Mains, network and video enter a medical cart through this panel, and its warm air leaves there. 120 a year; it is wiped down.

Datum: midway between the lower two fixing points, seen from inside; x right, z up.
- M5 fixings on standoffs at x = ±78, z = 0 and 290.
- The covers leave an opening 229.6 mm wide, from z = −46.8 to 324.6. Its lower corners have a radius of 10.8 mm, its upper ones are square.
- Fan, 80 mm, at (0, 205), with M4 screws on a 71.5 mm square. No finger may reach it.
- Mains inlet at (−36, 50): body 28 x 48 mm, M3 screws 20 mm each side.
- Sockets at (18, 50) and (54, 50): bodies 23.6 mm, M3 screws at (9.5, −12) and (−9.5, 12) from each centre.
- Main switch at (−36, 122): 22 mm neck.
- Earth stud M4 at (−20, −10).
- Plugs push with 50 N.

Everything here is a hole in a flat sheet, so I cut it by laser. Steel of 3 mm gives the M3 screws six turns of thread directly in the panel, so inlet and sockets need no nuts. It also takes an earth stud.

The panel is 228 x 370 mm, which leaves 0.6 to 0.8 mm to the covers, except at the upper corners. There the opening is square, and a radius of 10 mm, as at the lower corners, would leave a hole of about 5 mm, through which a wet cloth can drip. So these two corners have a radius of 1 mm, which leaves 1.4 mm. A plug pushed in midway between the standoffs bends it with 50 × 156 / 4 = 1,950 N mm. If only a strip 100 mm high carried this, less the inlet's opening, the stress would be about 25 MPa.

The fan needs air but no fingers. I cut nine slots, 5 mm high with 3 mm bars between, following the fan's circle. They open about 2,570 mm².

Hands and cloths pass over the edges, so the rim and openings get a 0.5 mm chamfer. The panel is then powder-coated, with the threads masked. At the earth stud a toothed washer bites through the coat.

The part in build123d (millimetres):

```python
"""Rear panel, drawn flat: x is the brief's x, and y is the height over the floor, so the brief's datum lies at (0, 330). The outside is at z = 0, the inside at z = 3."""

import math
from collections import namedtuple
from build123d import *

EDGE_BREAK = 0.5  # round the rim and the openings; the panel is too large to be tumbled
SHEET_WALL = 3
POST_X = 78
DECK_W = 222
REAR_W = DECK_W + 2 * SHEET_WALL
REAR_Z = (284, 654)
REAR_T = 3
MOUNT_Z = (330, 620)
FAN_Z = 535
INLET_AT = (-36, 380)
SOCKET_AT = [(18, 380), (54, 380)]
REAR_EARTH = (-20, 320)
MAIN_SWITCH, MAIN_SWITCH_AT = (22, 40, 46), (-36, 452)  # its thread, and its body across and deep
PITCH = {2: 0.4, 2.5: 0.45, 3: 0.5, 4: 0.7, 5: 0.8, 6: 1, 8: 1.25, 10: 1.5, 12: 1.75, 16: 1, 19: 1, 22: 1}
CLEAR = {2: 2.4, 2.5: 2.9, 3: 3.4, 4: 4.5, 5: 5.5, 6: 6.6, 8: 9, 10: 11}
REAM_ROOM = 0.5  # how much deeper a blind hole is drilled than reamed
UP, DOWN = Vector(0, 0, 1), Vector(0, 0, -1)
Drilled = namedtuple("Drilled", "at way d depth thread through sink counter reamed", defaults=(0, True, 0, None, False))


def plain(points, way, d, depth, **words):
    return [Drilled(Vector(p), Vector(way), d, depth, **words) for p in points]


def clear(points, way, m, depth, **words):
    return plain(points, way, CLEAR[m], depth, **words)


def tapped(points, way, m, depth, through=True):
    """A blind one is drilled three pitches deeper than its thread."""
    return plain(points, way, m, depth if through else depth + 3 * PITCH[m], thread=depth, through=through)


def cutters(holes):
    """What the drills take away. Threads are plain, at the major diameter."""
    solids = []
    for h in holes:
        end = h.depth + 0.3 * h.through
        if h.thread and not h.through:
            side = [(h.d / 2, h.thread), ((h.d - PITCH[h.d]) / 2, h.thread), ((h.d - PITCH[h.d]) / 2, end)]
        elif h.reamed and not h.through:
            side = [(h.d / 2, end), (h.d / 2 - 0.1, end), (h.d / 2 - 0.1, end + REAM_ROOM)]
            end += REAM_ROOM
        else:
            side = [(h.d / 2, end)]
        if h.sink:
            side = [(h.sink / 2 + 1, -1), (h.d / 2, (h.sink - h.d) / 2), *side]
        elif h.counter:
            side = [(h.counter[0] / 2, -0.3), (h.counter[0] / 2, h.counter[1]), (h.d / 2, h.counter[1]), *side]
        else:
            side = [(h.d / 2, -0.3), *side]
        outline = Wire.make_polygon([(r, 0, z) for r, z in [(0, side[0][1]), *side, (0, end)]])
        solids.append(Solid.revolve(Face(outline), 360, Axis.Z).moved(Location(Plane(h.at, z_dir=h.way))))
    return solids


def rounded(corners, grow=0):
    """A flat outline through corners (x, y) or (x, y, radius), grown all round."""
    points, count = [Vector(*c[:2]) for c in corners], len(corners)
    hand = math.copysign(1, sum(points[k - 1].cross(points[k]).Z for k in range(count)))
    bends = []
    for k, (p, corner) in enumerate(zip(points, corners)):
        a, b = (p - points[k - 1]).normalized(), (points[(k + 1) % count] - p).normalized()
        p += (a + b).cross(UP) * hand * grow / (1 + a.dot(b))
        r = max(corner[2] + grow * math.copysign(1, hand * a.cross(b).Z), 0) if corner[2:] else 0
        half = math.radians(a.get_angle(b)) / 2
        bends.append((p - a * r * math.tan(half), p + (b - a).normalized() * r * (1 / math.cos(half) - 1), p + b * r * math.tan(half)) if r else (p, p, p))
    edges = []
    for k, (start, middle, end) in enumerate(bends):
        edges += [Edge.make_line(bends[k - 1][2], start)] if (start - bends[k - 1][2]).length > 1e-6 else []
        edges += [Edge.make_three_point_arc(start, middle, end)] if start != end else []
    face = Face(Wire(edges))
    return face if face.normal_at().Z > 0 else -face


def window(u0, u1, v0, v1, r):
    return [(u0, v0, r), (u1, v0, r), (u1, v1, r), (u0, v1, r)]


def round_face(d, x=0, y=0):
    return Face(Wire.make_circle(d / 2, Plane((x, y, 0))))


def rear_spots():
    """On the rear panel, whose x and y are the cart's x and z: its own screws, the fan's, the inlet's and the sockets'."""
    own = [(s * POST_X, z) for s in (1, -1) for z in MOUNT_Z]
    fan = [(u, FAN_Z + v) for u in (-35.75, 35.75) for v in (-35.75, 35.75)]
    inlet = [(INLET_AT[0] + s * 20, INLET_AT[1]) for s in (1, -1)]
    return own, fan, inlet, [(x + s * 9.5, z - s * 12) for x, z in SOCKET_AT for s in (1, -1)]


def rear_outline():
    """The upper corners are nearly sharp, as the covers' opening is square there."""
    half, (low, high) = REAR_W / 2, REAR_Z
    return rounded([(-half, low, 10), (half, low, 10), (half, high, 1), (-half, high, 1)])


def rear_openings():
    x, z = INLET_AT
    grille = [rounded(window(-w, w, FAN_Z + v - 2.5, FAN_Z + v + 2.5, 2)) for v in range(-32, 33, 8) for w in [round(math.sqrt(38**2 - v * v)) - 2]]
    return [rounded(window(x - 14.3, x + 14.3, z - 24.3, z + 24.3, 2)), *(round_face(24, *at) for at in SOCKET_AT), round_face(MAIN_SWITCH[0] + 0.4, *MAIN_SWITCH_AT), *grille]


def rear_holes():
    own, fan, inlet, sockets = ([(u, v, REAR_T) for u, v in spots] for spots in rear_spots())
    return clear(own, DOWN, 5, REAR_T) + clear([*fan, (*REAR_EARTH, REAR_T)], DOWN, 4, REAR_T) + tapped(inlet + sockets, DOWN, 3, REAR_T)


outline = rear_outline()
z0 = 0
z1 = REAR_T
holes = rear_holes()
openings = rear_openings()
broken = EDGE_BREAK

with BuildPart() as part:
    extrude(Plane.XY.offset(z0) * outline, z1 - z0, dir=UP)
    for opening in openings:
        extrude(Plane.XY.offset(z0) * opening, z1 - z0, dir=UP, mode=Mode.SUBTRACT)
    if broken:
        chamfer(part.faces().filter_by(Axis.Z).edges(), broken)
    if holes:
        add(cutters(holes), mode=Mode.SUBTRACT)

result = part.part
```
